- Side wall of a tilting camera cage, and its bearing on that side. Cage and camera weigh 0.16 kg and swing 100 degrees each way.
- Datum: the tilt axis and the wall's inner face.
- Bearing 10 x 19 x 5 mm: its near face lies 6.5 mm outward. Its inner ring slides on by hand.
- Roof and floor seat 24.6 mm above and below the axis, each with a shoulder against the inner face. On a line 2 mm outward from that face, each has M2.5 screws 3.4 mm to either side of the middle, reaching 4.1 mm in, and a central slot for a 2 mm dowel.
- A five-wire cable with its small plug must pass along the axis. Two bought plastic bushes guard it, 8 mm outside with 12 mm flanges.
- 1,500 a year.

A cable that runs along the tilt axis only twists, so the journal has to be hollow.

Wall and journal are milled in one piece from 6061 plate, which keeps the journal square to the cage without another joint. The journal is 9.98 mm for a slide fit in the bearing, with a reamed 8 mm bore for the bushes. That leaves a 1 mm wall, enough for the 0.16 kg of cage and camera. A 12 mm shoulder sets the bearing 6.5 mm out, and 0.3 mm chamfers lead bearing and bushes in.

The wall is 4 mm thick, 12 mm wide and 49.2 mm high, and swells to 17 mm round the journal. Each end has two M2.5 threads, 4.8 mm deep, and a blind reamed hole for a pressed dowel between them. The lid's shoulder places the wall sideways; the dowel places it fore and aft. Two slots of 7 x 4 mm lie between the journal and the ends.

CAD program (build123d, mm):

```python
"""Left wall."""

from build123d import *

PITCH = {2: 0.4, 2.5: 0.45, 3: 0.5, 5: 0.8}
DOWEL_D, DOWEL_L = 2, 6  # ISO 2338 m6, pressed into an H7 hole of one part
LEAD_IN = 0.3
ABOVE = (Align.CENTER, Align.CENTER, Align.MIN)
BELOW = (Align.CENTER, Align.CENTER, Align.MAX)
SHAFT_PLAY = 0.02
CAGE_HALF = 24
LID_T = 2.5
WALL_T = 4
WALL_W = 12
CAGE_SCREW_X = 3.4
LEFT_WALL = -43.5
LID_REBATE = 0.6
WALL_HALF = CAGE_HALF + LID_REBATE
WALL_BOSS_D, WALL_SLOT, WALL_SLOT_Z = 17, (7, 4), 13.5
BEARING = (10, 19, 5)  # 6800
SHOULDER_D, JOURNAL_D, JOURNAL_BORE = 12, BEARING[0] - SHAFT_PLAY, 8
LEFT_ARM = -50


def facing(at, direction, x_dir=None):
    """A place whose z axis points along direction."""
    return Plane(origin=at, x_dir=x_dir, z_dir=direction).location


def drilled(d, depth):
    """A blind hole down from z = 0, with the drill's point."""
    with BuildPart() as hole:
        with BuildSketch(Plane.XZ):
            Polygon((0, 0), (0, -depth - 0.3 * d), (d / 2, -depth), (d / 2, 0), align=None)
        revolve(axis=Axis.Z)
    return hole.part


def tap_drill(d, depth):
    """Diameter and depth of the core hole for a thread of this depth."""
    return d - PITCH[d], depth + 2 * PITCH[d]


def tapped(d, depth):
    """A blind metric thread down from z = 0."""
    with BuildPart() as hole:
        Cylinder(d / 2, depth, align=BELOW)
        add(drilled(*tap_drill(d, depth)))
    return hole.part


def dowel_hole(depth):
    """A blind reamed hole down from z = 0, for a dowel that stands this deep in it."""
    return drilled(DOWEL_D, depth + 1)


WALL_THREAD, WALL_DOWEL_IN = 4.8, DOWEL_L - LID_T + LID_REBATE
WALL_TAPS = [((x, side * WALL_HALF, WALL_T / 2), (0, side, 0)) for x in (CAGE_SCREW_X, -CAGE_SCREW_X) for side in (1, -1)]
WALL_DOWELS = [((0, side * WALL_HALF, WALL_T / 2), (0, side, 0)) for side in (1, -1)]


def cage_wall():
    """A side wall lying flat, its inner face on z = 0, tapped and dowelled for roof and floor."""
    with BuildPart() as wall:
        with BuildSketch() as outline:
            Rectangle(WALL_W, 2 * WALL_HALF)
            Circle(WALL_BOSS_D / 2)
            fillet(outline.vertices().filter_by(lambda v: 1 < abs(v.Y) < WALL_BOSS_D), 5)
            with Locations((0, WALL_SLOT_Z), (0, -WALL_SLOT_Z)):
                SlotOverall(*WALL_SLOT, rotation=90, mode=Mode.SUBTRACT)
        extrude(amount=WALL_T)
        with Locations(*[facing(*tap) for tap in WALL_TAPS]):
            add(tapped(2.5, WALL_THREAD), mode=Mode.SUBTRACT)
        with Locations(*[facing(*mouth) for mouth in WALL_DOWELS]):
            add(dowel_hole(WALL_DOWEL_IN), mode=Mode.SUBTRACT)
    return wall.part


SHOULDER_Z = LEFT_WALL - LEFT_ARM

with BuildPart() as wall:
    add(cage_wall())
    Cylinder(SHOULDER_D / 2, SHOULDER_Z, align=ABOVE)
    Cylinder(JOURNAL_D / 2, SHOULDER_Z + BEARING[2], align=ABOVE)
    chamfer(wall.edges().group_by(Axis.Z)[-1], LEAD_IN)
    Hole(JOURNAL_BORE / 2)
    chamfer(wall.edges().filter_by(GeomType.CIRCLE).filter_by(lambda e: abs(2 * e.radius - JOURNAL_BORE) < 0.01), LEAD_IN)

result = wall.part
```
